Inside a robot's strain wave gear, the thin steel cup is screwed to a shaft or a fixed post by eight M5 cap screws of class 12.9 on a 40 mm circle, and this piece lies between their heads and the cup. The cup's boss is a flat ring, 26 mm in bore and 52 mm outside; from its face to the turning wave generator there are 16.8 mm, which the 5 mm screw heads share. The joint passes up to 353 N m by friction alone, at a coefficient of 0.4, which a diamond-coated shim between the cup and the shaft or post provides, and runs in grease. Three gears in each arm make 600 a year.

At a 20 mm radius, 353 N m is a slip force of 17.7 kN. With friction of 0.4 the eight screws must clamp with 44 kN together, 5.5 kN each at least, and they are tightened well beyond that. One ring under all the heads spreads this over the boss and can't turn with a screw, as loose washers can.

It covers the boss exactly, 52 mm outside, with a 26.3 mm bore and eight 5.5 mm holes. At 2 mm thick, with the 5 mm heads on top, it leaves 9.8 mm to the wave generator. C45 is harder than mild steel and resists the heads' edges.

A flat ring with round holes is laser work, with no tool to pay for at 600 a year. Tumbling takes off the burrs, which would otherwise hold the faces apart or end up in the grease.

CAD program (build123d, mm):

```python
"""Cup washer."""

from collections import namedtuple
from build123d import *

CLEAR = {3: 3.4, 4: 4.5, 5: 5.5, 6: 6.6, 8: 9, 10: 11, 12: 13.5}
Bolts = namedtuple("Bolts", "size circle count start", defaults=(0,))
Gear = namedtuple("Gear", "outer width bolts drop pitch boss boss_high bore cup_bolts stand hub shaft key")
GEAR_32 = Gear(110, 14, Bolts(5, 100, 12), 23.8, 81.28, 52, 7, 26, Bolts(5, 40, 8), 6.2, 31.4, 14, 5)
CUP_WASHER = 2


def circle_of(bolts):
    return PolarLocations(bolts.circle / 2, bolts.count, bolts.start)


gear = GEAR_32
thick = CUP_WASHER

with BuildPart() as ring:
    with BuildSketch():
        Circle(gear.boss / 2)
        Circle(gear.bore / 2 + 0.15, mode=Mode.SUBTRACT)
        with circle_of(gear.cup_bolts):
            Circle(CLEAR[gear.cup_bolts.size] / 2, mode=Mode.SUBTRACT)
    extrude(amount=thick)

result = ring.part
```
